A battery slides lengthwise into a small aircraft under its circuit board, and only friction keeps it from sliding out again. This piece fills the space between them and presses the battery down on its supports. The gap is 3.5 mm for a nominal battery 16 mm high and 7.6 mm wide, and 2.3 mm for a swollen one. In a hard knock the battery pulls with 2.6 N, and it is changed after every flight of about five minutes. The piece fixes to the board's flat underside; 40,000 a year.

Firm foam gives a steady push over a wide range of gaps, where a moulded spring would need its own fixing. It is stuck to the board.

At 4.9 mm free height it is squeezed by 29 % in the nominal gap. I expect about 5 N of push and, with friction on the battery's top and bottom, about 5 N to pull it out, nearly twice the knock. This needs testing, also after many battery changes.

The piece is 20 mm long, and 6 mm wide so that it stays within the battery's width. Both ends slope over 3 mm down to a height of 2.3 mm. Even a swollen battery therefore meets a ramp and not a blunt face that it would peel off. The side profile is die cut from a strip 6 mm thick, which makes the ramps for nothing.

CAD program (FreeCAD, mm):

```python
"""Cell cushion. Stuck under the board, it presses the battery down on its supports; the ramps let the battery slide past.

Drawn on its side: y is up, the face at y = 0 is stuck to the board, and the width runs along z."""

import FreeCAD as App
import Part
from FreeCAD import Vector

CUSHION_L = 20.0
CUSHION_W = 6.0
CUSHION_H = 4.9
CUSHION_RAMP = (3.0, 2.6)


def cushion_outline():
    half, (run, rise) = CUSHION_L / 2, CUSHION_RAMP
    return [(-half, 0), (-half, rise - CUSHION_H), (run - half, -CUSHION_H), (half - run, -CUSHION_H), (half, rise - CUSHION_H), (half, 0)]


points = [Vector(x, y, 0) for x, y in cushion_outline()]
outline = Part.makePolygon(points + [points[0]])
cushion = Part.Face(outline).extrude(Vector(0, 0, CUSHION_W))

result = cushion
Part.show(result)
```
